Above each side door of a drone's hull, the roof is a flat, sloping skin of 3 mm plastic with a free lower edge. It needs local stiffening from inside, at two spots a door.

- One design for all four spots.
- Tightest spot, from its centre: the door opening's edge is 53 mm down the slope, and a frame strip is 26 mm to the rear.
- Load: rotor wash of about 900 Pa, and a hand leaning on the roof, 100 N.
- The plastic grows more than metal does; allow for 30 °C either way.
- The skin is painted and seen from outside. It must come off with the stiffener still on it.
- 120 a year.

A metal plate is the simple stiffener: 3.04 mm of 6061 is some thirty times as stiff in bending as 3 mm of plastic. It measures 46 mm along the hull and 84 mm up the slope. At the tightest spot that leaves 3 mm to the frame strip and 11 mm to the door opening.

Six M4 screws hold it to the skin, in two rows of three, 68 mm apart. The rows lie near the upper and the lower end, so that the skin between them can't bend on its own. The plate is tapped and needs no nuts. Over 68 mm the plastic grows about 0.12 mm more than the plate in 30 °C, which 4.5 mm holes in the skin take up.

It is cut by laser, with 6 mm corners, and tapped in a jig.

The part in CadQuery (millimetres):

```python
"""Roof doubler."""

import cadquery as cq

ROOF_SCREW_PITCH = (15, 68)
DOUBLER = (46, 84)
SHEET_T = 3.04


def doubler_holes():
    return [(u * ROOF_SCREW_PITCH[0], v * ROOF_SCREW_PITCH[1] / 2) for v in (1, -1) for u in (-1, 0, 1)]


def make_doubler():
    plate = cq.Workplane("XY").rect(*DOUBLER).extrude(SHEET_T).edges("|Z").fillet(6)
    holes = cq.Workplane("XY").pushPoints(doubler_holes()).circle(4 / 2).extrude(SHEET_T)
    return plate.cut(holes)


result = make_doubler()
```
